We need the fuselage's upper skin behind the battery cover, for a survey drone built 150 times a year without laminating.

Datum: hull axis; station aft from the nose, z up, mm. Outer lines, station: half width/height: 260: 105/110; 400: 108/113; 550: 100/101; 700: 84/83; 850: 64/65; 1000: 47/48; 1150: 35/35; 1300: 29/29. It runs from station 356 to the tail ring at 1276 and meets the belly at z 0. Frames stand 1.7 inside.

Crossing both sides, level: sleeves of 22 at (443.5, 66) and 14 at (548, 54); wing leads at (401, 62), within 20. Tail sockets of 11 and 9 run outward from the hull axis to each side, rising 33°, at 1149 and 1211; those of 9 start 1.6 under the axis. Servo leads, within 6, run alongside at 1188, from 1 under it.

On top: satellite receiver spigot 23.6 at 622; 7.8 stems at 492 and 985. An access cover fills 706.5 to 924.5 above z 26.5. Each tail panel loads its sockets with 20 N.

The long, smooth skin is vacuum-formed ASA, since one simple mould serves this volume. Its wall is 1.5 mm, which leaves 0.2 mm of glue at the frames. The sections narrow upward from z 0, so the shell releases there.

One drilling line passes through both sides for each wing sleeve. The holes are 22.5 and 14.5 mm, 0.25 mm clear all round, so the frames inside and not this thin skin place the sleeves. The wing leads get 22.5 mm. The tail sockets are bonded where they pass through, so their holes are 11.3 and 9.3 mm and follow the 33° rise; the glue passes the panel's load into the skin all round.

The receiver has a 24 mm hole and the two stems 8 mm, each square to the surface. The access opening spans stations 706 to 925 above z 26, with 0.5 mm round the cover. The side walls below it stay whole and tie the front to the tail.

CAD program (CadQuery, mm):

```python
"""Back shell."""

import math
import cadquery as cq

BOND = 0.15
RIM_GLUE = 0.18
NOSE_Z, BODY_RISE = 121, 4.5
HULL = [  # station, half width, height over the axis, depth under it
    (0, 0, 0, 0), (25, 46, 44, 31), (75, 73, 72, 45), (150, 92, 95, 57), (260, 105, 110, 68), (400, 108, 113, 78),
    (550, 100, 101, 84), (700, 84, 83, 80), (850, 64, 65, 63), (1000, 47, 48, 42), (1150, 35, 35, 31), (1300, 29, 29, 29)]
FULL = 0.625
HULL_WALL = 1.5
LAP = 10
COVER_SEAM = 356
TAIL_SEAM = 1276
HATCH = dict(start=706, end=925, level=26)  # rear cover
GNSS = dict(station=622, hole=24)
SWITCH_STATION, AERIAL_STATION, FITTING_HOLE = 492, 985, 8
ROOT_X, ROOT_Y, ROOT_Z, DIHEDRAL = 122, 357, 208, 2
JOINER = dict(sleeve=22, y=80, z=13.5)
REAR_JOINER = dict(sleeve=14, y=185, z=10)
PLUG = dict(y=38, z=6.5)
TAIL_Z = 213
TAIL_RISE = 33
TAIL_SET, TAIL_PIVOT = 3, 1180  # nose down against the wing, so that it cruises with the ruddervators near their middle
TAIL_JOINT = 80
TAIL_RODS = [dict(d=8, y=1145), dict(d=6, y=1207)]
TAIL_SOCKET = 3
TAIL_PLUG = dict(y=1184)
ALONG_X = cq.Location((0, 0, 0), (0, 1, 0), 90)
IN_BODY = cq.Location((0, 0, 0), (1, 0, 0), -BODY_RISE) * cq.Location((0, 0, -NOSE_Z))
WING = cq.Location((ROOT_X, ROOT_Y, ROOT_Z), (0, 1, 0), -DIHEDRAL)
TAIL = (cq.Location((0, TAIL_PIVOT, TAIL_Z), (1, 0, 0), TAIL_SET)
        * cq.Location((0, -TAIL_PIVOT, 0), (0, 1, 0), -TAIL_RISE))


def blend(rows, at):
    """The row at `at`, on a smooth curve through rows that begin with their place."""
    k = max(i for i in range(len(rows) - 1) if i == 0 or rows[i][0] <= at)

    def slope(i):
        sides = [(a, b) for a, b in zip(rows, rows[1:]) if rows[i] in (a, b)]
        weights = [1 / (b[0] - a[0]) for a, b in sides]
        return [sum(w * w * (b[j] - a[j]) for w, (a, b) in zip(weights, sides)) / sum(weights) for j in range(len(rows[0]))]

    h = rows[k + 1][0] - rows[k][0]
    t = (at - rows[k][0]) / h
    return [(1 + 2 * t) * (1 - t) ** 2 * a + t * (1 - t) ** 2 * h * p + t * t * (3 - 2 * t) * b + t * t * (t - 1) * h * q
            for a, b, p, q in zip(rows[k], rows[k + 1], slope(k), slope(k + 1))]


def hull_row(station, inset=0.0):
    """Half width, height and depth of the hull, inset under its outside."""
    rows = [(math.sqrt(s), *sizes) for s, *sizes in HULL]
    here, next_ = (blend(rows, math.sqrt(station + step))[1:] for step in (0, 0.01))
    return [a - inset * math.hypot(1, (b - a) / 0.01) for a, b in zip(here, next_)]


def on_hull(station):
    """A place on the top of the skin, with z along its outward normal."""
    rise = hull_row(station + 0.5)[1] - hull_row(station - 0.5)[1]
    return cq.Plane((0, station, hull_row(station)[1]), (0, 1, rise), (0, -rise, 1))


def stations(start, end):
    """Sections lie closer where the nose curves."""
    a, b = math.sqrt(start), math.sqrt(end)
    count = max(3, round((b - a) / 0.6))
    return [(a + (b - a) * k / count) ** 2 for k in range(count + 1)]


def section_at(s):
    """The upper half of the skin's section."""
    (w, h, _), (v, g, _) = hull_row(s), hull_row(s, HULL_WALL)
    return (
        cq.Workplane("XZ", origin=(0, s, 0))
        .moveTo(w, 0)
        .bezier([(w, h * FULL), (w * FULL, h), (0, h)], includeCurrent=True)
        .bezier([(-w * FULL, h), (-w, h * FULL), (-w, 0)], includeCurrent=True)
        .lineTo(-v, 0)
        .bezier([(-v, g * FULL), (-v * FULL, g), (0, g)], includeCurrent=True)
        .bezier([(v * FULL, g), (v, g * FULL), (v, 0)], includeCurrent=True)
        .close()
        .val()
    )


def peg(plane, d, low, high):
    """A cylinder along z of a place."""
    return cq.Workplane(plane).workplane(offset=low).circle(d / 2).extrude(high - low)


def slab(y, z):
    """A box between two y and two z, wider than the hull."""
    return (
        cq.Workplane("XY")
        .box(400, y[1] - y[0], z[1] - z[0], centered=(True, False, False))
        .translate((0, y[0], z[0]))
    )


def crossing(y, z):
    """Station and height at which a place of the left wing root passes through the fuselage."""
    return (IN_BODY * WING * cq.Location((0, y, z))).toTuple()[0][1:]


TAIL_WAYS = [*((rod["y"], rod["d"] + TAIL_SOCKET + 2 * BOND) for rod in TAIL_RODS), (TAIL_PLUG["y"], FITTING_HOLE)]
WING_WAYS = [(crossing(JOINER["y"], JOINER["z"]), JOINER["sleeve"] + 0.5),
             (crossing(REAR_JOINER["y"], REAR_JOINER["z"]), REAR_JOINER["sleeve"] + 0.5),
             (crossing(PLUG["y"], PLUG["z"]), JOINER["sleeve"] + 0.5)]

start, end = COVER_SEAM, TAIL_SEAM - BOND
skin = cq.Solid.makeLoft([section_at(s) for s in stations(start - 2 * LAP, end + 2 * LAP)])

# trimmed to length, and at its rim for the glue line
shell = cq.Workplane(obj=skin).intersect(slab((start, end), (RIM_GLUE / 2, 200)))
shell = shell.cut(slab((HATCH["start"], HATCH["end"]), (HATCH["level"], 200)))

for way, d in WING_WAYS:
    shell = shell.cut(cq.Workplane("YZ").moveTo(*way).circle(d / 2).extrude(150, both=True))

for y, d in TAIL_WAYS:
    place = IN_BODY * TAIL * cq.Location((TAIL_JOINT / 2, y, 0)) * ALONG_X
    way = peg(cq.Plane(place), d, -20, 5)
    shell = shell.cut(way).cut(way.mirror("YZ"))

for station, d in [(GNSS["station"], GNSS["hole"]), (SWITCH_STATION, FITTING_HOLE), (AERIAL_STATION, FITTING_HOLE)]:
    shell = shell.cut(peg(on_hull(station), d, -10, 5))

result = shell
```
